Pump head, 20,000 a year. Datum: centre of the joint with the inlet plate; x right, y up, z forward.

- 16 mm pistons, stroke 6, at (±35.5, 20.5) and (0, −41), reach z 32. Each has a 24 x 5 seal behind a 26 mm spacer standing 3 mm in.
- Check valves, 16 x 20: inlets from the joint at x −43, 7, 43, y −14. Outlets from the top face, y 132, at the same x, z 36, under M20x1.5 caps.
- Unloader (M16x1.5, from left) and outlet parts (13, 14, 15 mm, M18x1.5, from right) share the axis y 106, z 14.
- Detergent barb M10x1, from above, x 64, z 14. Thermal valve M14x1.5, from left, y 44, z 18.
- M8 bolts at (±30, 74), (±68, −12), (±39, −70), (14, −80), seated at z 62.

Cold water, 179 bar working, 200 trapped. It overhangs the mounts, so keep it light.

Weight and pressure together point to forged 6061-T6; brass would be about three times as heavy. Anodising protects it from the water.

The forging parts at the joint face, with draft and 1.5 mm of stock there. Metal stands only where it works: swellings round the upper cylinders, a block over the outlet valves, bolt columns, and ribs between them.

Every passage is a straight drilling, and taper plugs close the galleries' open ends. From each outlet valve a riser runs down to its cylinder and inlet valve. It starts at 8 mm and narrows to 7 mm at y 55, because the water in it is compressed at every stroke and that volume is lost to delivery. For the same reason the piston bores are only 16.5 mm and end at z 40.

Seal and valve bores are reamed and start with 30 degree lead-ins, so that rings and lips enter uncut. The outlet bore steps down inward, so each ring passes the cross holes without touching them.

The part in CadQuery (millimetres):

```python
"""Head."""

import math
import cadquery as cq

X, Y, Z = cq.Vector(1, 0, 0), cq.Vector(0, 1, 0), cq.Vector(0, 0, 1)
SIDES = (1, -1)
DRAFT = 2
CLEAR_M8 = 9
PISTON_D = 16
PISTON_R = 41
PISTON_ANGLES = (30, 150, 270)
PISTONS = [(PISTON_R * math.cos(math.radians(a)), PISTON_R * math.sin(math.radians(a))) for a in PISTON_ANGLES]
HEX_R = 108
TOP_HEAD_BOLTS, SIDE_HEAD_BOLTS, LOW_HEAD_BOLTS = [[(s * x, y) for s in SIDES] for x, y in ((30, 74), (68, -12), (39, -70))]
HEAD_BOLTS = [*TOP_HEAD_BOLTS, *SIDE_HEAD_BOLTS, *LOW_HEAD_BOLTS, (14, -80)]
SEAL_D = 24
SEAL_ROOM = 5.5
SPACER_D = 26
SPACER_L = 6
SEAL_DEEP = SEAL_ROOM + SPACER_L / 2
PLATE_R = 64
VALVE_D = 16
VALVE_H = 20
VALVE_SEAT = 7
VALVE_XS, INLET_VALVE_Y, OUTLET_VALVE_Y = (43, -43, 7), -14, 100
HEAD_TOP, HEAD_LEFT, HEAD_RIGHT, BLOCK_LOW, HEAD_STOCK = 132, -62, 88, 85, 1.5
BODY_FRONT, BLOCK_FRONT, BOLT_SEAT, RISER_Z = 47, 56, 62, 36
RISER_D, RISER_MOUTH, RISER_STEP_Y = 7, 8, 55  # narrow, because each stroke must compress all the water between a cylinder's two valves
BARREL_Y, BARREL_Z, GALLERY_Y, SOAP_FLOOR = 106, 14, 111, 115.5
SENSE_Y, SENSE_Z, SENSE_XS = 121, 9, (-47, 39)
BYPASS_X, BYPASS_Y, BYPASS_Z, BARB_X = -18, 44, 18, 64
SEAT_X = -12
INJECTOR_X = 32
VENTURI_X = 61
STACK_MOUTH = 72.5
CHECK_D, INJECTOR_D, VENTURI_D = 13, 14, 15  # stepped, so that each ring clears the cross holes on its way in
STACK = [(VENTURI_D, STACK_MOUTH, VENTURI_X), (INJECTOR_D, VENTURI_X, INJECTOR_X), (CHECK_D, INJECTOR_X, SEAT_X)]
SPINDLE_TRAVEL = 2.5
SPINDLE_PISTON = 11


def lead(d, start, side=0.5):
    """The 30 degree lead-in by which a seal enters a bore of d."""
    return (d + 2 * side, d), start + side / math.tan(math.radians(30))


def port(d, depth):
    """The steps of a port with a 1.5 pitch thread, sealed by a 2 mm O-ring in the plug's thread relief."""
    return lead(d + 1, 0, 0.4), (d + 1, 3), (d, depth, 1.5), (d - 1.5, depth + 3)


def plugged(depth, d=7):
    """The steps of a gallery that a DIN 906 M8x1 plug closes."""
    return (8, 9.5, 1), (7, 11.5), (d, depth)


# each bore is its mouth, its way in and its steps
SEAL_BORE = (SPACER_D, SPACER_L / 2), lead(SEAL_D, SPACER_L / 2), (SEAL_D, SEAL_DEEP, "H7")
OUTLET_SEAT = HEAD_TOP - OUTLET_VALVE_Y - VALVE_SEAT
HEAD_BOLT_BORES = [((x, y, BOLT_SEAT), -Z, [(CLEAR_M8, BOLT_SEAT + HEAD_STOCK)]) for x, y in HEAD_BOLTS]
HEAD_BORES = [
    *[((x, y, 0), Z, [*SEAL_BORE, (PISTON_D + 0.5, RISER_Z + 4)]) for x, y in PISTONS],
    *[((x, INLET_VALVE_Y, 0), Z, [lead(VALVE_D, 0), (VALVE_D, VALVE_H, "H7"), (9, RISER_Z + 4)]) for x in VALVE_XS],
    ((BYPASS_X, BYPASS_Y, 0), Z, [(9, BYPASS_Z + 5)]),
    *[((x, HEAD_TOP, RISER_Z), -Y, [*port(20, 14)[:-1], (18.5, OUTLET_SEAT), lead(VALVE_D, OUTLET_SEAT), (VALVE_D, HEAD_TOP - OUTLET_VALVE_Y, "H7")]) for x in VALVE_XS],
    *[((x, HEAD_TOP, SENSE_Z), -Y, plugged(HEAD_TOP - BARREL_Y, 3)) for x in SENSE_XS],
    ((BYPASS_X, HEAD_TOP, BYPASS_Z), -Y, plugged(12)),
    ((BARB_X, HEAD_TOP, BARREL_Z), -Y, [lead(10.8, 0, 0.3), (10.8, 2), (10, 9, 1), (9, 12), (6.5, HEAD_TOP - SOAP_FLOOR), (3, 22)]),
    ((HEAD_LEFT, BARREL_Y, BARREL_Z), X, [*port(16, 14), lead(SPINDLE_PISTON, 17), (SPINDLE_PISTON, 28 + SPINDLE_TRAVEL, "H7"), (7, SEAT_X - HEAD_LEFT + 1)]),  # unloader
    ((HEAD_LEFT, GALLERY_Y, RISER_Z), X, plugged(12)),
    ((HEAD_LEFT, SENSE_Y, SENSE_Z), X, plugged(12)),
    ((HEAD_LEFT + 4, BYPASS_Y, BYPASS_Z), X, [(14, 13, 1.5), (12.5, 16), (7, BYPASS_X - HEAD_LEFT - 4)]),  # thermal relief
    ((HEAD_RIGHT, BARREL_Y, BARREL_Z), -X, [(18, 13, 1.5), (16.5, HEAD_RIGHT - STACK_MOUTH),  # outlet stack
                                            *[step for d, start, end in STACK for step in (lead(d, HEAD_RIGHT - start, 0.4), (d, HEAD_RIGHT - end, "H7"))]])]
HEAD_GALLERIES = [
    ((VALVE_XS[2], GALLERY_Y, BOLT_SEAT), -Z, plugged(BOLT_SEAT - BARREL_Z)),  # from the valve gallery to the unloader
    *[((x, OUTLET_VALVE_Y, RISER_Z), -Y, [(RISER_MOUTH, OUTLET_VALVE_Y - RISER_STEP_Y)]) for x in VALVE_XS],  # the risers are drilled in two steps
    *[((x, RISER_STEP_Y, RISER_Z), -Y, [(RISER_D, RISER_STEP_Y - y)]) for x, y in zip(VALVE_XS, (INLET_VALVE_Y, INLET_VALVE_Y, 3 - PISTON_R))],
    ((BYPASS_X, HEAD_TOP - 12, BYPASS_Z), -Y, [(7, HEAD_TOP - 12 - BYPASS_Y)]),
    ((HEAD_LEFT + 12, GALLERY_Y, RISER_Z), X, [(7, VALVE_XS[0] - HEAD_LEFT - 12)]),
    ((HEAD_LEFT + 12, SENSE_Y, SENSE_Z), X, [(7, SENSE_XS[1] - HEAD_LEFT - 12)])]


def spun(points, mouth, way):
    """(diameter, depth) points, revolved about the way in from the mouth."""
    across = X if way.z else Z
    plane = cq.Plane(cq.Vector(*mouth), across, across.cross(way))
    profile = [(d / 2, depth) for d, depth in dict.fromkeys(points)]
    return cq.Workplane(plane).polyline(profile).close().revolve(360, (0, 0, 0), (0, 1, 0))


def holes(bores, pointed=False):
    """The room that each hole takes, with a flat floor or the drill's point."""
    rooms = []
    for mouth, way, steps in bores:
        starts = [0, *[step[1] for step in steps]]
        walls = [point for (d, end, *_), start in zip(steps, starts) for point in zip(d if isinstance(d, tuple) else (d, d), (start, end))]
        rooms.append(spun([(0, 0), *walls, (0, starts[-1] + 0.3 * steps[-1][0] * pointed)], mouth, way))
    return rooms


def rounded(outline):
    """A sketch from (x, y, corner radius) points."""
    corners = [(x, y) for x, y, r in outline]
    face = cq.Sketch().polygon([*corners, corners[0]])
    for x, y, r in outline:
        face = face.vertices(cq.selectors.NearestToPointSelector((x, y, 0))).fillet(r).reset()
    return face


def box_outline(x0, y0, x1, y1, r):
    return [(x0, y0, r), (x1, y0, r), (x1, y1, r), (x0, y1, r)]


def pillow(outline, height, edge):
    """An outline raised from z = 0 with draft and a rounded top edge."""
    return (
        cq.Workplane("XY")
        .placeSketch(rounded(outline))
        .extrude(height, taper=DRAFT)
        .faces(">Z").edges().fillet(edge)
    )


def post(x, y, d, start, end, draft):
    """A boss along z, of diameter d at its start and slimmer at its end."""
    height = end - start
    return cq.Solid.makeCone(d / 2, d / 2 - height * math.tan(math.radians(draft)), height, cq.Vector(x, y, start), Z)


def rib(a, b, thick, start, end, draft):
    """A drafted rib from a to b, thick at its start along z."""
    a, b = cq.Vector(*a), cq.Vector(*b)
    plane = cq.Plane((a + b) * 0.5 + Z * start, b - a, Z)
    return cq.Workplane(plane).rect((b - a).Length, thick).extrude(end - start, taper=draft)


def head_forging():
    back, top, root = -HEAD_STOCK, HEAD_TOP + 3, BODY_FRONT - 6
    body = [(-56, 100, 8), (-56, -45, 20), (-39, -70, 8), (14, -80, 8), (39, -70, 8), (56, -45, 20), (56, 100, 8)]
    # holds the outlet valves
    block = (
        rib((HEAD_LEFT - 3, (BLOCK_LOW + top) / 2), (2 - HEAD_LEFT, (BLOCK_LOW + top) / 2), top - BLOCK_LOW, back, BLOCK_FRONT, DRAFT)
        .faces(">Z").edges("|Y").fillet(18)
    )
    # swellings over the valve gallery and the middle valve
    for swelling in (
        pillow(box_outline(-32, GALLERY_Y - 6, 2, GALLERY_Y + 6, 5.5), 6, 3),
        pillow(box_outline(VALVE_XS[2] - 13, BLOCK_LOW + 4, VALVE_XS[2] + 13, HEAD_TOP - 1.5, 6), 6.5, 3.2),
    ):
        block = block.union(swelling.translate((0, 0, BLOCK_FRONT - 3)))
    block = block.union(post(VALVE_XS[2], GALLERY_Y, 15, BLOCK_FRONT - 1, BOLT_SEAT, 5))

    barrel = pillow(box_outline(20, BARREL_Y - 15, HEAD_RIGHT + 2.5, top - 0.5, 8), 2 * BARREL_Z - back, 6)  # outlet barrel
    forging = (
        pillow(body, BODY_FRONT - back, 4).translate((0, 0, back))
        .union(barrel.translate((0, 0, back)))
        .union(block)
        .union(post(0, 0, 2 * PLATE_R + 2, back, 10, 3))
    )
    for x, y in PISTONS[:2]:  # the upper cylinders swell out of the sides
        forging = forging.union(post(x, y, 47, back, BODY_FRONT - 8, 3))
    for x, y in HEAD_BOLTS:
        forging = forging.union(post(x, y, 23, back, BOLT_SEAT, 3))
    for x, y in SIDE_HEAD_BOLTS:
        forging = forging.union(rib((x * 0.6, y), (x, y), 19, back, BODY_FRONT - 2, DRAFT))
    for x, low in ((-47, -46), (-23.5, -69), (0, -74), (23.5, -73), (47, -46)):
        forging = forging.union(rib((x, low), (x, BLOCK_LOW + 4), 5.5, root, BOLT_SEAT - 3, 3))
    for y, reach in ((-44, 59), (-12, 62), (22, 61), (54, 57)):
        forging = forging.union(rib((-reach, y), (reach, y), 8, back, BOLT_SEAT - 4, DRAFT))
    return forging


# the machined faces
machined = (
    cq.Workplane("XY")
    .polyline([(-HEX_R, -HEX_R), (HEAD_RIGHT, -HEX_R), (HEAD_RIGHT, HEAD_TOP), (HEAD_LEFT, HEAD_TOP), (HEAD_LEFT, 60), (-HEX_R, 60)])
    .close()
    .extrude(BOLT_SEAT)
)
head = head_forging().intersect(machined)
for room in [*holes([*HEAD_BOLT_BORES, *HEAD_BORES]), *holes(HEAD_GALLERIES, pointed=True)]:
    head = head.cut(room)

result = head
```
